In a motor's holding brake, this hub carries the torque from a floating friction disc to the shaft while the disc stays free to slide. Measured from a shoulder on the shaft, its seat is 19.04 mm across and 8.5 mm long, of which the last 1.2 mm tapers to 18.5 mm. The disc, 4 mm thick with a square hole of 25.12 mm and R3 corners, runs from 4.5 to 8.5 mm, where the armature begins; the hub must not touch the armature. At assembly the brake is held open, which leaves the disc loose, and the rotor is pushed in blind while it is turned slowly, so the hub has to find the disc's hole by itself, passing a 40 mm bore on the way. The disc slips at 5.2 N m at most. Free turn should be under half a degree each way. 20,000 a year.

A square with a round bore is a shape that a press forms in one stroke, so the hub is sintered steel. After sintering, only the foot of the lead-in is milled and the bore ground.

The flats are 25 mm apart, which leaves 0.12 mm of play in the disc. The disc meets the ends of the flats 9.5 mm from their middle, so the free turn is 0.06 / 9.5, about 0.36 degrees each way.

The hub is 8 mm long and ends 0.5 mm short of the armature. A lead-in at 45 degrees over the last 1.5 mm starts it into the disc. The disc is 49 mm across, and lies loose between three 6 mm spacers on a radius of 28 mm. With the spacers' 0.1 mm of play on their screws, it can sink up to 1.24 mm off the brake's middle into the gap between two of them. The brake's yoke, which carries the spacers, has another 0.1 mm of play in the housing, so the disc can lie 1.34 mm off the shaft's axis. The lead-in takes it from 1.56 mm, which leaves 0.22 mm for errors in guiding the rotor; one of 1.2 mm would take it from only 1.26 mm. The hub's end face keeps 1.1 mm outside the bore's chamfer.

The hub is pressed with a 0.2 mm land at the foot of the lead-in, so the press's punch has no sharp edge. The disc could catch on that land: the lead-in would leave it up to 0.26 mm off centre, and the flats enter only within 0.06 mm. So the land is milled away after sintering, and the lead-in runs right up to the flats. Full flats still overlap the disc by 2.0 mm.

The 19 mm bore has 0.04 mm of press on the shaft. I estimate 60 MPa of pressure, which at a friction of 0.12, over the 6.9 mm where bore and seat both have their full size, holds about 28 N m, far above the disc's 5.2. The bore is chamfered at both ends for pressing on.

The model, in build123d:

```python
"""Brake hub."""

from build123d import *

HUB_BORE = 19
BORE_LEAD = 0.4
HUB_FLATS = 25
HUB_R = 3
HUB_L = 8
HUB_LEAD = 1.5


def shape(points):
    """A face through points (x, y); a third number rounds that corner."""
    with BuildSketch() as face:
        with BuildLine():
            Polyline(*[p[:2] for p in points], close=True)
        make_face()
        for p in points:
            if len(p) > 2:
                fillet(face.vertices().sort_by_distance((p[0], p[1], 0))[0], p[2])
    return face.sketch if face.faces()[0].normal_at().Z > 0 else Sketch([-face.faces()[0]])


def section(points):
    """Half a section (radius, z), to revolve about z."""
    return Plane.XZ * shape(points)


def pressed_bore(d, length):
    """A bore with a lead-in at both ends."""
    return section([(0, 0), (d / 2 + BORE_LEAD, 0), (d / 2, BORE_LEAD), (d / 2, length - BORE_LEAD), (d / 2 + BORE_LEAD, length), (0, length)])


with BuildPart() as hub:
    with BuildSketch():
        RectangleRounded(HUB_FLATS, HUB_FLATS, HUB_R)
    extrude(amount=HUB_L - HUB_LEAD)
    with BuildSketch(Plane.XY.offset(HUB_L - HUB_LEAD)):  # the lead-in into the disc starts right at the flats; the punch's land is milled away
        RectangleRounded(HUB_FLATS, HUB_FLATS, HUB_R)
    extrude(amount=HUB_LEAD, taper=45)
    revolve(pressed_bore(HUB_BORE, HUB_L), Axis.Z, mode=Mode.SUBTRACT)

result = hub.part
```
